The two side members of a roller conveyor stand with their inner faces 504 mm apart, and this part ties them so that they neither spread nor close; if they spread by about 4 mm a side, the roller axles lose their seats. It is held at each end by an M8 screw, 16 mm long, through the member's 3 mm web, and it lies below 50 mm rollers, the nearest of which has its axis 36 mm higher and 7 mm to one side, with a second stay parallel to it at 20 mm. Expect 500 N of push or pull from knocks and leaning, in a dry hall; 400 are needed a year.

A round bar with a thread in each end does this with one piece and two screws. It is sawn from 16 mm S235 bar to 504 mm, so the screws pull both members against its ends and its length sets the gap.

The neighbour at 20 mm limits the diameter: 16 mm leaves 4 mm between the bars, and 3.7 mm below the nearest roller. It also leaves 4 mm of steel round the M8 thread. The load is small: 500 N on 151 mm² is 3 MPa at the thread, and the bar would buckle only at about 26 kN.

The holes are tapped 20 mm deep, so the screws, which reach 13 mm in, never bottom. Zinc plating protects the bar without building up paint on its end faces.

CAD program (FreeCAD, mm):

```python
"""Side stay. Keeps the side members from spreading."""

import FreeCAD as App
import Part
from FreeCAD import Vector

FEED_X = 252
STAY_D = 16

stay = Part.makeCylinder(STAY_D / 2, 2 * FEED_X, Vector(0, 0, -FEED_X))
top = Part.makeCylinder(8 / 2, 20, Vector(0, 0, FEED_X), Vector(0, 0, -1))
bottom = Part.makeCylinder(8 / 2, 20, Vector(0, 0, -FEED_X))
stay = stay.cut([top, bottom])

result = stay
Part.show(result)
```
